- Job: press a rubber O-ring onto the neck of a vacuum sensor, so that an electronics box stays on it. It is tightened and undone by hand, without tools.
- Datum: outer face of the box's front plate, positive toward the sensor.
- It screws onto a fixed male thread M54 × 1.5 that runs from 1 to 16.5 mm. The thread's mouth has a 45° cone, from 44.1 mm opening to 50.4 mm.
- The neck, 44 mm in diameter, passes through the middle.
- The O-ring is 43.5 × 3 mm. It has its right squeeze, about 18%, when the face that presses it stands at 17.5 mm.
- Bolt heads on the sensor begin at 35 mm.
- Dry indoor air up to 45 °C; it comes off before the sensor is baked.
- 1,000 a year.

Hand force on a 54 mm thread is a light load, so I turn the collar from 6061-T6 and anodise it. It is 61 mm across and runs from 4.5 to 20.5 mm, clear of both the plate and the bolt heads.

The thread is 10 mm long. A 3 mm relief at 54.4 mm follows, so that the threading tool runs out before it meets the lip. The lip's inner face stands at 17.5 mm, where the O-ring has its squeeze. Its 44.4 mm hole clears the neck by 0.2 mm all round and still covers the ring.

For grip without a spanner, six shallow scallops are milled along the outside, 0.8 mm deep with a 10 mm radius. The thinnest wall, under a scallop at the relief, is 30.5 − 27.2 − 0.8 = 2.5 mm. Both outer edges have 0.8 mm chamfers for the fingers.

CAD program (build123d, mm):

```python
"""Collar."""

from build123d import *

COLLAR_D, COLLAR_X, COLLAR_L, COLLAR_EDGE, GRIP_R, GRIP_DEPTH = 61, 4.5, 16, 0.8, 10, 0.8
COLLAR_LIP = 3
COLLAR_HOLE = 44.4
COLLAR_THREAD = 54
COLLAR_RELIEF = 3
LIP_X = COLLAR_X + COLLAR_L - COLLAR_LIP
CUT = Mode.SUBTRACT
STANDING = (Align.CENTER, Align.CENTER, Align.MIN)


def shaft(d, z0, z1, mode=Mode.ADD):
    with Locations((0, 0, min(z0, z1))):
        Cylinder(d / 2, abs(z1 - z0), align=STANDING, mode=mode)


def bore(d, z0, z1):
    shaft(d, z0, z1, CUT)


def rims(part, d, *heights):
    """The round edges of one diameter at the given heights."""
    return [e for e in part.edges().filter_by(GeomType.CIRCLE)
            if abs(2 * e.radius - d) < 1e-3 and any(abs(e.arc_center.Z - z) < 1e-3 for z in heights)]


front = COLLAR_X + COLLAR_L
with BuildPart() as collar:
    shaft(COLLAR_D, COLLAR_X, front)
    chamfer(rims(collar, COLLAR_D, COLLAR_X, front), COLLAR_EDGE)
    bore(COLLAR_HOLE, COLLAR_X, front)
    bore(COLLAR_THREAD, COLLAR_X, LIP_X)
    bore(COLLAR_THREAD + 0.4, LIP_X - COLLAR_RELIEF, LIP_X)
    with PolarLocations(COLLAR_D / 2 + GRIP_R - GRIP_DEPTH, 6, 30):
        bore(2 * GRIP_R, COLLAR_X, front)

result = collar.part
```
